This is the white body of a push-button pen: a straight cylinder for a wrap print at least 65 mm long and 35 mm round, filling the 76.5 mm between a 12.2 mm ring in front and a 12.7 mm collar behind, 2,000,000 a year. Measured from its front end, it receives a 15 mm spigot, 10.76 mm across at its root, with four 1.3 mm slits from 8 mm on and a 0.1 mm bead whose catching flank is at 13 mm; from the rear end comes a 20 mm spigot, 10.7 mm at its root, whose sprung barbs, 10.9 mm across, catch 18 mm in and must still turn. The joints carry 6.7 N of pull, the front one also 0.2 N m of twist, and a 3 mm refill pushed in from the front must find the 4.8 mm socket mouth of a 5.4 mm rotor, which comes as near as 45.3 mm in use and mustn't fall out while there is no refill.

The print needs a true cylinder, so the outside is 12.5 mm throughout. In moulded ABS, 0.5° of draft would taper it by 1.3 mm, so two slides form it. Their seams lie half a turn apart, and the wrap leaves at most 4.3 mm of the 39.3 mm round bare: one seam goes there, and the other runs under the print, where the slides must meet within 0.02 mm. The bore is drafted from both ends, which keeps the wall between 0.85 and 1.2 mm.

Both catch grooves are 0.1 mm deep, because they strip off their cores: 0.1 on a 5.24 mm radius is 1.9% of stretch. Their flanks leave the catches 0.15 mm of travel to drop in.

Two ribs, 0.9 mm wide and 0.5 mm high, enter opposite slits and take the twist; 0.2 N m at 5.1 mm radius is 39 N on the pair. They run on to the funnel so that the front core can draw. They lie under the seams and widen from 0.9 to 1.4 mm, on a wall of 0.9 to 1.2 mm, so both will leave sink marks outside. On the bare strip that does no harm, but the rib under the print spoils its face and must go (KEYS = 1). The other then takes the 39 N alone: over the 6.5 mm that lie in the slit, 0.9 mm wide, that is 7 MPa of shear, which ABS bears easily. The funnel narrows to a 3.4 mm hole that ends at 44 mm, short of the socket. Its root is 0.7 mm thick, against sink marks in the print face.

CAD program (FreeCAD, mm):

```python
"""Barrel. Its funnel leads a new refill into the rotor, and keeps the rotor in while there is none"""

from math import radians, tan
import FreeCAD as App
import Part
from FreeCAD import Vector

WALL = 0.9
LEAD_IN = 0.3
ROOT_R = 0.2
SEAT_PLAY = 0.05
BARREL_L = 76.5
BARREL_R = 6.25
SEAT_R, SEAT_L, BORE_DRAFT_ANGLE = 5.4, 15, 0.5
SOLID_L = 8
BEAD_AT, BEAD_H = 13, 0.1  # the front spigot's bead; its ramp runs to the spigot's end
KEYS, KEY_FROM, KEY_W, KEY_H = 2, SOLID_L + 0.5, 0.9, 0.5  # the barrel's ribs lie in two slits and carry the torque
FUNNEL_FROM, FUNNEL_ROOT, FUNNEL_THROAT, FUNNEL_TO, FUNNEL_R = 39.5, 0.7, 41.5, 44, 1.7  # in the barrel
CATCH_AT, CATCH_H, CATCH_ANGLE, CATCH_CREST, CATCH_L = 18, 0.1, 55, 0.5, 2
CATCH_PLAY = 0.15  # barbs and bead pass their grooves' flanks by so much before the shoulders seat


def seat_r(depth):
    """The barrel's bore, so far in from either end."""
    return SEAT_R - depth * tan(radians(BORE_DRAFT_ANGLE))


def catch(z, preload=0):
    """Section of the barrel's groove, whose steep flank is at z; with a preload, of the fingers' barbs"""
    crest_r, height = seat_r(CATCH_AT) + CATCH_H + preload, CATCH_H + preload + 2 * SEAT_PLAY
    return [(crest_r - height, z + height / tan(radians(CATCH_ANGLE))), (crest_r - height, z - CATCH_L),
            (crest_r, z - CATCH_CREST), (crest_r, z)]


def bead(z, tight=0, play=0):
    """Section of the front spigot's bead, with the barrel's mouth at z; with play and not tight, of its groove"""
    r, at = seat_r(BEAD_AT) + tight, z + BEAD_AT
    return [(r - BEAD_H, at - play - 2 * BEAD_H / tan(radians(CATCH_ANGLE))), (r + BEAD_H, at - play),
            (r + BEAD_H, at + CATCH_CREST), (r - BEAD_H, z + SEAT_L)]


def turned(points):
    """A section in radius and height, revolved about the barrel's axis."""
    wire = Part.makePolygon([Vector(r, 0, z) for r, z in points + points[:1]])
    return Part.Face(wire).revolve(Vector(0, 0, 0), Vector(0, 0, 1), 360)


def rectangle(x, z, length, width):
    """A level rectangle, centred at x and z."""
    return Part.makePolygon([
        Vector(x - length / 2, -width / 2, z), Vector(x + length / 2, -width / 2, z),
        Vector(x + length / 2, width / 2, z), Vector(x - length / 2, width / 2, z),
        Vector(x - length / 2, -width / 2, z),
    ])


back, rim_r = FUNNEL_FROM + FUNNEL_ROOT, FUNNEL_R + WALL
back_r = seat_r(BARREL_L - back)

# drafted from both ends; the funnel's root is thin, against sink
barrel = turned([
    (BARREL_R, 0), (BARREL_R, BARREL_L),
    (SEAT_R + ROOT_R, BARREL_L), (seat_r(ROOT_R), BARREL_L - ROOT_R),
    (back_r, back), (back_r - LEAD_IN, back + 2 * LEAD_IN),
    (rim_r, FUNNEL_THROAT + 2 * LEAD_IN), (rim_r, FUNNEL_TO), (FUNNEL_R, FUNNEL_TO),
    (FUNNEL_R, FUNNEL_THROAT), (seat_r(FUNNEL_FROM), FUNNEL_FROM),
    (seat_r(ROOT_R), ROOT_R), (SEAT_R + ROOT_R, 0),
])
barrel = barrel.cut(turned(bead(0, play=CATCH_PLAY))).cut(turned(catch(BARREL_L - CATCH_AT + CATCH_PLAY)))

# keys under the seams; they run to the funnel, so the core draws
key_l = FUNNEL_FROM + KEY_H - KEY_FROM
key_draft = key_l * tan(radians(BORE_DRAFT_ANGLE))
key = Part.makeLoft([
    rectangle(seat_r(KEY_FROM), KEY_FROM, 2 * KEY_H, KEY_W),
    rectangle(seat_r(KEY_FROM), KEY_FROM + key_l, 2 * (KEY_H + key_draft), KEY_W + 2 * key_draft),
], True, True)
for i in range(KEYS):
    barrel = barrel.fuse(key.rotated(Vector(0, 0, 0), Vector(0, 0, 1), i * 360 / KEYS))

# the keys' front edges, without those along the bore
front_r = seat_r(KEY_FROM) - KEY_H / 4
front_edges = []
for edge in barrel.Edges:
    centre = edge.CenterOfMass
    if abs(centre.x) < front_r and abs(centre.y) < KEY_W and abs(centre.z - KEY_FROM) < 0.01:
        front_edges.append(edge)
barrel = barrel.makeChamfer(ROOT_R, front_edges)

result = barrel
Part.show(result)
```
